An electric actuator steers the boat, and its rear end must be anchored to a plywood frame. The actuator pushes and pulls with 2,500 N and holds 4,000 N when the sea pushes back.

Take the axis of its upright 10 mm pin as datum. The actuator's lug is 28 mm high, with a rounded end of 14 mm radius about the pin, and swings a few degrees as it works. The frame is 18 mm thick, stands in line with the actuator, and presents a square edge 28 mm behind the pin. It is solid for at least 60 mm beyond that and may be drilled. The force should stay in the frame's plane, because plywood bends easily across it.

Damp, salty air. One to each boat, two boats a year.

Thrust should run straight into the frame, so this part is forked at both ends on one line: one fork holds the lug, the other straddles the plywood.

It is milled from 6061-T6 plate, 90 mm long, 45 high and 36 wide. The lug's slot is 28.6 mm high, which leaves arms of 8.2 mm above and below. At 4,000 N the pin bears on them with 24 MPa. The slot ends 20 mm behind the pin, 6 mm clear of the lug's round end.

When the actuator pushes, an 8 mm web bears on the frame's edge: 4,000 N over 18 x 45 mm is about 5 MPa. When it pulls, two M8 bolts through the cheeks take over, 60 mm behind the pin and 25 mm apart. They bear on the wood with about 14 MPa, the highest load on it.

The rear slot is 18.1 mm wide, a close fit, with cheeks of nearly 9 mm. The lug slot's inside corners have a 6.5 mm radius for the cutter.

CAD program (FreeCAD, mm):

```python
"""Actuator fork. Its seat bears on the frame's edge and its cheeks are bolted through the frame, all in the actuator's line."""

import FreeCAD as App
import Part
from FreeCAD import Vector

THICK = 18
TILLER_H = 45
FORK_PLAY = 0.6
PIN_D = 10
FORK_W, FORK_NOSE, FORK_THROAT, FORK_SEAT, FORK_L, FORK_R = 36, 14, 20, 28, 76, 6.5  # its cheeks straddle the frame
FORK_SLOT, FORK_BOLT_Y, FORK_BOLT_PITCH, FORK_HOLE = THICK + 0.1, 60, 25, 8.5
ACTUATOR_LUG = 28
FORK_BOLTS = [(FORK_BOLT_Y, (TILLER_H + way * FORK_BOLT_PITCH) / 2) for way in (-1, 1)]

fork = Part.makeBox(FORK_W, FORK_NOSE + FORK_L, TILLER_H, Vector(-FORK_W / 2, -FORK_NOSE, 0))

throat_h = ACTUATOR_LUG + FORK_PLAY
throat = Part.makeBox(FORK_W, FORK_L, throat_h, Vector(-FORK_W / 2, FORK_THROAT - FORK_L, (TILLER_H - throat_h) / 2))
throat = throat.makeFillet(FORK_R, [e for e in throat.Edges if e.BoundBox.XLength > FORK_W / 2])

slot = Part.makeBox(FORK_SLOT, FORK_L, TILLER_H, Vector(-FORK_SLOT / 2, FORK_SEAT, 0))
pin = Part.makeCylinder(PIN_D / 2, TILLER_H + 2, Vector(0, 0, -1))
bolts = [
    Part.makeCylinder(FORK_HOLE / 2, FORK_W + 2, Vector(-FORK_W / 2 - 1, y, z), Vector(1, 0, 0))
    for y, z in FORK_BOLTS
]

for tool in [throat, slot, pin] + bolts:
    fork = fork.cut(tool)

result = fork
Part.show(result)
```
